Behind a servo motor's moulded housing, 40 mm square, one part must hold the rear bearing, which fixes the shaft, and carry the encoder and its cover. Taking the housing's rear face as datum: the housing has a 23.6 mm register 2.2 mm deep and an O-ring of 28 mm bore; the 6 x 19 x 6 bearing ends 7.05 mm behind the face, under a retainer with four M2 screws on a 23.2 mm circle at 60, 120, 240 and 300°; the encoder carrier, 30.85 mm across, stands at 6.9 mm with M2 screws 12.8 mm either side of the axis and a 1.2 mm dowel 14.6 mm out at 60°; and the cover, 35 mm inside but with a mouth that reaches 19.5 mm above the axis and 18.2 mm below it (21.3 and 20.5 mm outside), closes on a gasket at 7.9 mm with M2 screws at (±17.1, ±10.2). Two M3 tie screws pass at (-16.8, 16.8) and (16.8, -16.8), M4 bolts need the other corners, and a 2.06 mm earth pin enters 2.5 mm at (-13.5, 13.5). The bearing brings 61 N sideways and 76 N thrust, at up to about 90 °C; 60,000 are needed a year.

Pockets, webs and two bolt reliefs in a part under 13 mm deep suit a die casting, and 60,000 a year pays for the die. A380 is light and carries heat away from the bearing.

The bearing sits in a 19.01 mm seat against a shoulder with a 16.6 mm bore. The machined floor lies at 6.9 mm, so the ring stands 0.15 mm proud and the retainer clamps the ring, not the casting. The boss round it has a 2 mm wall, which the retainer's four screw holes thin to 1.1 mm. Six webs join it to the outer wall, and each takes one M2 screw of the retainer or the carrier, so the metal between them can be cored out down to a 2.5 mm plate.

A 34.7 mm rim, 2.3 mm high, centres the cover; a nose on it lets the cover seat one way round only. The tie screw heads sink into corner pockets. The core walls lean 4° for release. Seat, register and threads are cut after casting, and the outside is painted.

The part in CadQuery (millimetres):

```python
"""Bracket. Z runs backward along the shaft from the motor's mounting face, so the housing's rear face lies at Z = 32.3; Y is up."""

import math
import cadquery as cq

HALF = 20  # half the frame size
CORNER_R = 2.5
EDGE_R = 0.8
LEAD_IN = 0.3
REGISTER_PLAY = 0.04
MOUNT_PCD = 46
MOUNT = MOUNT_PCD / 2 * math.cos(math.radians(45))
TIE = 16.8
TIE_HOLES = [(-TIE, TIE), (TIE, -TIE)]
TIE_HOLE = 3.6
REAR_BEARING = (6, 19, 6, 10.2)  # 626; C = 2340 N gives 20,000 h at 3000 rpm under both rated shaft loads and the preload
FLOOR_AT, NIP = 39.2, 0.15  # the rear bearing stands proud of the bracket's floor by more than its width's tolerance, so that the retainer clamps it
HUB_AT = FLOOR_AT + NIP
REAR_BEARING_AT = HUB_AT - REAR_BEARING[2]
SEAT_PLAY = 0.01
REAR_SEAT = REAR_BEARING[1] + SEAT_PLAY
RETAINER_PCD = 23.2
RETAINER_SCREWS = [(RETAINER_PCD / 2 * math.cos(math.radians(a)), RETAINER_PCD / 2 * math.sin(math.radians(a))) for a in (60, 120, 240, 300)]
BACK_U = 18
LINK_D = 2.06
LINK_SEAT = 2
LINK_ANGLE = 135
LINK_REAM_DEEP, LINK_DRILL, LINK_DRILL_DEEP = 3, 1.85, 3.5
LINK_U = BACK_U + LINK_D / 2
LINK = (LINK_U * math.cos(math.radians(LINK_ANGLE)), LINK_U * math.sin(math.radians(LINK_ANGLE)))
HOUSING_END = 32.3
RELIEF_R = 3.6  # room for the head of an M4 mounting bolt
RELIEF = MOUNT - RELIEF_R
BRACKET_END, TIE_SEAT_AT, BRACKET_TAPER, CORE_DRAFT = 40.2, 37.5, 0.25, 4
BRACKET_NOTCH = (13.3, 14.4, 2.6)  # wall, ceiling and radius of the bolt relief at the rear face
POCKET_X, POCKET_Y, POCKET_R = 12, 12.4, 4  # room for a tie screw's head
LIP_L = 1.6
NOSE_D, NOSE_H, BEARING_STOP_D = 23.6, 2, 16.6
PLATE_T, BOSS_D, WEBS = 2.5, 23, 6
RIM_D, RIM_H, CARRIER_SEAT = 34.7, 2.3, 31
KEY_Y, KEY_R = 19.1, 2  # a nose on the rim: the cover and its gasket seat one way round only
CARRIER_SCREW, CARRIER_BOSS = 12.8, 4.4
CARRIER_SCREWS = [(-CARRIER_SCREW, 0), (CARRIER_SCREW, 0)]
CARRIER_KEY = (14.6 * math.cos(math.radians(60)), 14.6 * math.sin(math.radians(60)))  # a dowel clocks the carrier on the bracket
SMALL_D, SMALL_TAP_DRILL, SMALL_TAP_DEEP, SMALL_DRILL_DEEP = 2, 1.6, 5.2, 5.9  # M2 holes
FLUTE_Y, FLUTE_W, FLUTE_DEEP = 9.6, 2.6, 0.35
COVER_TOP = 21.3
COVER_LOW = 20.5
TOWER_X = 12.3
COVER_SCREWS = [(a * 17.1, b * 10.2) for a in (-1, 1) for b in (-1, 1)]
ROUND_R = 0.5
DOWEL_HOLE = 1.3
DOWEL_DEEP = 1.5


def outline(corners, z):
    """A closed wire at height z through corners (x, y, radius)."""
    points, edges, spans = [cq.Vector(x, y, z) for x, y, _ in corners], [], []
    for k, (here, (_, _, r)) in enumerate(zip(points, corners)):
        a, b = (points[k - 1] - here).normalized(), (points[(k + 1) % len(points)] - here).normalized()
        half = a.getAngle(b) / 2
        spans.append((here + a * (r / math.tan(half)), here + (a + b).normalized() * (r * (1 / math.sin(half) - 1)), here + b * (r / math.tan(half))))
    for k, (start, middle, end) in enumerate(spans):
        if (start - spans[k - 1][2]).Length > 1e-6:
            edges.append(cq.Edge.makeLine(spans[k - 1][2], start))
        if corners[k][2]:
            edges.append(cq.Edge.makeThreePointArc(start, middle, end))
    return cq.Wire.assembleEdges(edges)


def turned(corners, angle):
    c, s = math.cos(math.radians(angle)), math.sin(math.radians(angle))
    return [(x * c - y * s, x * s + y * c, r) for x, y, r in corners]


def station(z):
    return cq.Workplane("XY", origin=(0, 0, z))


def drafted(corners, z, amount, angle):
    """An outline extruded with its walls leaning in by angle (out, if negative)."""
    return cq.Solid.extrudeLinear(outline(corners, z), [], cq.Vector(0, 0, amount), angle)


def frame_section(half, notch, z):
    """The body across the axis: a tie screw corner and a bolt relief on each side."""
    side = [(-half, half, CORNER_R),
            (-half, FLUTE_Y + FLUTE_W / 2, EDGE_R), (FLUTE_DEEP - half, FLUTE_Y, CORNER_R), (-half, FLUTE_Y - FLUTE_W / 2, EDGE_R),
            (-half, -notch[1], EDGE_R), (-notch[0], -notch[1], notch[2]), (-notch[0], -half, EDGE_R)]
    return outline(side + turned(side, 180), z)


def link_seat():
    """The reamed blind hole for one end of the earth link."""
    r, drill = LINK_SEAT / 2, LINK_DRILL / 2
    return (
        cq.Workplane("XZ")
        .polyline([(0, 0), (r + LEAD_IN / 2, 0), (r, LEAD_IN / 2), (r, LINK_REAM_DEEP), (drill, LINK_REAM_DEEP), (drill, LINK_DRILL_DEEP),
                   (0, LINK_DRILL_DEEP + 0.3 * LINK_DRILL)])
        .close()
        .revolve(360, (0, 0, 0), (0, 1, 0))
        .translate((*LINK, HOUSING_END))
    )


def bracket_hollow():
    """The cored room round the bearing boss, between the webs."""
    floor, slope = HOUSING_END + PLATE_T, math.tan(math.radians(CORE_DRAFT))
    deep, wall = FLOOR_AT - floor, CARRIER_SEAT / 2 - 0.4
    shape = cq.Sketch().circle(wall - deep * slope).circle(BOSS_D / 2 + deep * slope, mode="s")
    for k in range(WEBS // 2):  # each web takes a screw
        shape = shape.rect(2 * RIM_D, CARRIER_BOSS + 2 * deep * slope, angle=k * 360 / WEBS, mode="s")
    shape = shape.vertices().fillet(EDGE_R).reset()
    return station(floor).placeSketch(shape).extrude(deep, taper=-CORE_DRAFT).faces("<Z").edges().fillet(ROUND_R)


def bracket_rim():
    """A circle with a nose at the top."""
    r, centre = RIM_D / 2, KEY_Y - KEY_R
    lean = math.acos((r - KEY_R) / centre)
    s, c = math.sin(lean), math.cos(lean)
    return (
        station(BRACKET_END)
        .moveTo(-r * s, r * c)
        .threePointArc((0, -r), (r * s, r * c))
        .lineTo(KEY_R * s, centre + KEY_R * c)
        .threePointArc((0, KEY_Y), (-KEY_R * s, centre + KEY_R * c))
        .close()
        .extrude(RIM_H, taper=3)
    )


def bracket_body():
    """The outside of the casting, with the rim that centres the cover."""
    body = cq.Workplane(obj=cq.Solid.makeLoft([
        frame_section(HALF - BRACKET_TAPER, (RELIEF, RELIEF, RELIEF_R), HOUSING_END),
        frame_section(HALF, BRACKET_NOTCH, BRACKET_END),
    ], True))
    for high, angle in ((COVER_TOP, 0), (COVER_LOW, 180)):  # lips that meet the cover's top and underside
        lip = [(-TOWER_X, HALF - 2, 0), (BRACKET_NOTCH[0] - 0.1, HALF - 2, 0), (BRACKET_NOTCH[0] - 0.1, high, 1.2), (-TOWER_X, high, 1.2)]
        body = body.union(drafted(turned(lip, angle), BRACKET_END, -LIP_L, 20))
    far = HALF + 4
    pocket = [(-far, far, 0), (-far, POCKET_Y, 0), (-POCKET_X, POCKET_Y, POCKET_R), (-POCKET_X, far, 0)]
    for angle in (0, 180):  # the room round both tie screw heads, widening away from its floor
        body = body.cut(drafted(turned(pocket, angle), TIE_SEAT_AT, BRACKET_END - TIE_SEAT_AT, -2))
    return body.union(bracket_rim())


front, nose, seat, stop = HOUSING_END - NOSE_H, (NOSE_D - REGISTER_PLAY) / 2, REAR_SEAT / 2, BEARING_STOP_D / 2

# nose that enters the housing's register
register = (
    cq.Workplane("XZ")
    .polyline([(0, front), (nose - LEAD_IN, front), (nose, front + LEAD_IN), (nose, HOUSING_END), (0, HOUSING_END)])
    .close()
    .revolve(360, (0, 0, 0), (0, 1, 0))
)

# bearing seat, floor and register for the encoder carrier
bore = (
    cq.Workplane("XZ")
    .polyline([(0, front), (stop, front), (stop, REAR_BEARING_AT), (seat, REAR_BEARING_AT), (seat, FLOOR_AT - LEAD_IN), (seat + LEAD_IN, FLOOR_AT), (CARRIER_SEAT / 2, FLOOR_AT),
               (CARRIER_SEAT / 2, BRACKET_END + RIM_H - LEAD_IN), (CARRIER_SEAT / 2 + LEAD_IN, BRACKET_END + RIM_H), (0, BRACKET_END + RIM_H)])
    .close()
    .revolve(360, (0, 0, 0), (0, 1, 0))
)

bracket = bracket_body().union(register).cut(bore).cut(bracket_hollow()).cut(link_seat())
bracket = bracket.copyWorkplane(station(BRACKET_END)).pushPoints(TIE_HOLES).hole(TIE_HOLE)
bracket = bracket.copyWorkplane(station(BRACKET_END)).pushPoints(COVER_SCREWS).hole(SMALL_D)
bracket = bracket.copyWorkplane(station(FLOOR_AT)).pushPoints(CARRIER_SCREWS + RETAINER_SCREWS).hole(SMALL_D, SMALL_TAP_DEEP)
bracket = bracket.copyWorkplane(station(FLOOR_AT)).pushPoints(CARRIER_SCREWS + RETAINER_SCREWS).hole(SMALL_TAP_DRILL, SMALL_DRILL_DEEP)
bracket = bracket.copyWorkplane(station(FLOOR_AT)).pushPoints([CARRIER_KEY]).hole(DOWEL_HOLE, DOWEL_DEEP)

result = bracket
```
